Design the flying body of a micro robot that 40 kHz sound at 300 Pa rms must lift in still room air, with no power or steering on board; it must fit within 8 mm across, weigh at most 0.25 mg and stay upright by itself. It takes off from a fixed seat whose flat top, 0.43 mm across, is the height datum; at the seat's centre a cone rises 0.085 mm, tapering from 0.27 to 0.12 mm across; in some tests a 0.1 mm wire runs up the same axis, on which the body may lean at most 4 degrees. A vacuum pick sets it down with its underside up to 0.08 mm off centre and 4 degrees off level, and it must not cling to the seat; we need 30 a year, without tooling or glued joints.

With no steering allowed, the body spins to stay level. Three hollow resonators, 1.3 mm from the axis, blow jets along the tangent, and three arched blades at 20 degrees of pitch give the lift. A 0.29 mm³ cavity with a neck 0.25 mm in bore and 0.10 mm long rings at a calculated 40.1 kHz.

Two-photon printing in resin makes the cavities in one piece without tooling. Shells and blades are 0.01 mm thick, for a mass of 0.184 mg. The jets' estimated torque is 11 nN m against 6 to 9 needed, so thicker shells would use up the margin.

Two disks carry 0.14 mm guide holes that span 0.82 mm, which limits the lean on the wire to 2.8 degrees. A funnel 0.34 mm wide under each hole catches the wire, and the lower one also centres on the seat's cone. Three pointed pips leave little area to cling. Thrust, take-off and centring are still to be tested.

The part in CadQuery (millimetres):

```python
"""Flier. Heights count from the lower disk's underside, which rests 0.02 mm above the seat's flat top."""

from math import cos, degrees, radians, sin, sqrt
import cadquery as cq

ARMS = 3
HEIGHT = 0.89
DISK_D = 0.58
LOWER_T = 0.05  # lower disk and arms
UPPER_T = 0.02  # upper disk and arms
GUIDE_HOLE_D = 0.14  # runs on the guide wire
FUNNEL_D = 0.34  # mouth of the funnel under each guide hole, which finds the wire at 5 degrees of tilt
FUNNEL_WALL = 0.015
UPPER_FUNNEL_H = 0.1
LOWER_FUNNEL_H = 0.07  # also centres the flier on the launch pin, and is too flat to wedge on it
LOWER_HOLE_L = 0.01
PIP_R = 0.19  # three pointed pips, level with the pads, are all that rests on the seat, so that it can't cling
PIP_D = 0.03
PIP_TIP_D = 0.002
ARM_W = 0.15
POST_RADII = (0.23, 0.8)
POST_W = 0.05
POST_T = 0.015
RESONATOR_R = 1.3
RESONATOR_Z = 0.44
SHELL_D = 0.82
SHELL_H = 0.89
SHELL_WALL = 0.01
NECK_BORE = 0.25
NECK_L = 0.1
LIP_WALL = 0.01  # a thin lip sheds the jet; a blunt one gives a fraction of the thrust
NECK_FLARE = 0.015  # the wall thickens by this toward the shell
PAD_D = 0.17
PAD_H = 0.02
TIP_R = 3.36
PITCH = 20
CONING = 1  # degrees by which a blade rises toward its tip
BLADE_Z = 0.865  # leading edge at the root
BLADE_T = 0.01
ROOT = (RESONATOR_R, 0.37, 0.6, 0.04, 0)
SHOULDER = (2.95, 0.3, 0.5, 0.04, 0)
TIP_STATIONS = [SHOULDER, (3.1, 0.29, 0.48, 0.03, 0), (3.23, 0.27, 0.44, 0.02, 0), (3.32, 0.21, 0.33, 0.01, 0.01), (TIP_R, 0.11, 0.16, 0.005, 0.04)]
SEAMS = [(2.06, -38), (2.41, 12)]
SHELL_SEAM = (0.08, -0.21, 48, 0.18)
SEAM_W = 0.02
SEAM_H = 0.004
DECKS = ((0, LOWER_T), (HEIGHT - UPPER_T, UPPER_T))
CAVITY_D = SHELL_D - 2 * SHELL_WALL
CAVITY_H = SHELL_H - 2 * SHELL_WALL
NECK_ROOT = sqrt(CAVITY_D**2 - NECK_BORE**2) / 2  # from the resonator's centre
LIP_R = NECK_BORE / 2 + LIP_WALL
NECK_PLANE = cq.Plane(origin=(RESONATOR_R, 0, RESONATOR_Z), xDir=(1, 0, 0), normal=(0, 1, 0))
UPPER_FUNNEL_Z = HEIGHT - UPPER_T - UPPER_FUNNEL_H


def spheroid(width, height):
    """A resonator's outside or its cavity, in its place on the first arm."""
    stretch = cq.Matrix([[1, 0, 0, 0], [0, 1, 0, 0], [0, 0, height / width, 0]])
    ball = cq.Workplane().sphere(width / 2).val().transformGeometry(stretch)
    return cq.Workplane(obj=ball).translate((RESONATOR_R, 0, RESONATOR_Z))


def blade_section(radius, lead, chord, flap, droop, proud=0):
    """The arched sheet and its flap at one station, grown all round by proud; the leading edge looks toward -y."""
    arch = chord / (2 * sin(radians(PITCH)))
    top = BLADE_Z + (radius - RESONATOR_R) * sin(radians(CONING)) - droop
    upper, lower = -proud, BLADE_T + proud
    leading = -degrees(proud / arch)
    trailing = 2 * PITCH - leading
    flap_front = 2 * PITCH - degrees(lower / arch)

    def at(angle, depth):
        return (arch - depth) * sin(radians(angle)) - lead, top - arch + (arch - depth) * cos(radians(angle))

    return (
        cq.Workplane("YZ", origin=(radius, 0, 0))
        .moveTo(*at(leading, upper))
        .threePointArc(at(PITCH, upper), at(trailing, upper))
        .lineTo(*at(trailing, lower + flap))
        .lineTo(*at(flap_front, lower + flap))
        .lineTo(*at(flap_front, lower))
        .threePointArc(at(PITCH, lower), at(leading, lower))
        .close()
        .val()
    )


def blade_seams():
    """Two low beads that run round the blade and its flap."""
    sections = [blade_section(*station, proud=SEAM_H) for station in (ROOT, SHOULDER)]
    bars = cq.Workplane()
    for radius, slant in SEAMS:
        bars = bars.union(
            cq.Workplane()
            .transformed(rotate=(0, 0, slant), offset=(radius, 0, 0))
            .rect(SEAM_W, TIP_R)
            .extrude(2 * HEIGHT)
        )
    return cq.Workplane(obj=cq.Solid.makeLoft(sections, True)).intersect(bars)


def shell_seam():
    """A low bead that slants down the shell from the neck."""
    outward, upward, slant, length = SHELL_SEAM
    bar = (
        cq.Workplane(NECK_PLANE)
        .transformed(rotate=(0, 0, slant), offset=(outward, -upward, 0))
        .rect(length, SEAM_W)
        .extrude(SHELL_D)
    )
    return spheroid(SHELL_D + 2 * SEAM_H, SHELL_H + 2 * SEAM_H).intersect(bar)


def rotor_arm():
    """One third of the rotor, along +x: ladder frame, resonator and blade."""
    # Lower and upper arm, and the posts between them
    arm = cq.Workplane()
    for z, thickness in DECKS:
        arm = arm.union(
            cq.Workplane(origin=(RESONATOR_R / 2, 0, z)).slot2D(RESONATOR_R + ARM_W, ARM_W).extrude(thickness)
        )
    arm = arm.union(
        cq.Workplane().pushPoints([(r, 0) for r in POST_RADII]).rect(POST_W, POST_T).extrude(HEIGHT)
    )

    # Stay from the inner post to the upper funnel's rim, and the pip under the hub
    arm = arm.union(
        cq.Workplane(origin=(POST_RADII[0] / 2, 0, UPPER_FUNNEL_Z))
        .box(POST_RADII[0], POST_T, UPPER_T, centered=(True, True, False))
    )
    arm = arm.union(cq.Solid.makeCone(PIP_TIP_D / 2, PIP_D / 2, PAD_H, cq.Vector(PIP_R, 0, -PAD_H)))

    # Shell, the pad under it, and the neck
    arm = arm.union(spheroid(SHELL_D, SHELL_H))
    arm = arm.union(shell_seam())
    arm = arm.union(
        cq.Workplane(origin=(RESONATOR_R, 0, -PAD_H)).circle(PAD_D / 2).extrude(PAD_H + LOWER_T)
    )
    arm = arm.union(
        cq.Solid.makeCone(
            LIP_R + NECK_FLARE, LIP_R, NECK_L, cq.Vector(RESONATOR_R, NECK_ROOT, RESONATOR_Z), cq.Vector(0, 1, 0)
        )
    )

    # Blade: a straight taper, then the rounded tip over which the flap runs out
    arm = arm.union(cq.Solid.makeLoft([blade_section(*ROOT), blade_section(*SHOULDER)], True))
    arm = arm.union(cq.Solid.makeLoft([blade_section(*station) for station in TIP_STATIONS]))
    arm = arm.union(blade_seams())

    # Cavity, and the bore that is its only opening
    arm = arm.cut(spheroid(CAVITY_D, CAVITY_H))
    return arm.cut(cq.Workplane(NECK_PLANE).circle(NECK_BORE / 2).extrude(NECK_ROOT + NECK_L))


flier = cq.Workplane()
for z, thickness in DECKS:
    flier = flier.union(cq.Workplane(origin=(0, 0, z)).circle(DISK_D / 2).extrude(thickness))
arm = rotor_arm()
for k in range(ARMS):
    flier = flier.union(arm.rotate((0, 0, 0), (0, 0, 1), k * 360 / ARMS))
# A funnel under each guide hole, then both holes in line
for z, depth, land in ((0, LOWER_FUNNEL_H, LOWER_HOLE_L), (UPPER_FUNNEL_Z, UPPER_FUNNEL_H, 0)):
    base = cq.Vector(0, 0, z)
    flier = flier.union(
        cq.Solid.makeCone(FUNNEL_D / 2 + FUNNEL_WALL, GUIDE_HOLE_D / 2 + FUNNEL_WALL, depth + land, base)
    )
    flier = flier.cut(cq.Solid.makeCone(FUNNEL_D / 2, GUIDE_HOLE_D / 2, depth, base))
flier = flier.cut(cq.Workplane().circle(GUIDE_HOLE_D / 2).extrude(HEIGHT))

result = flier
```
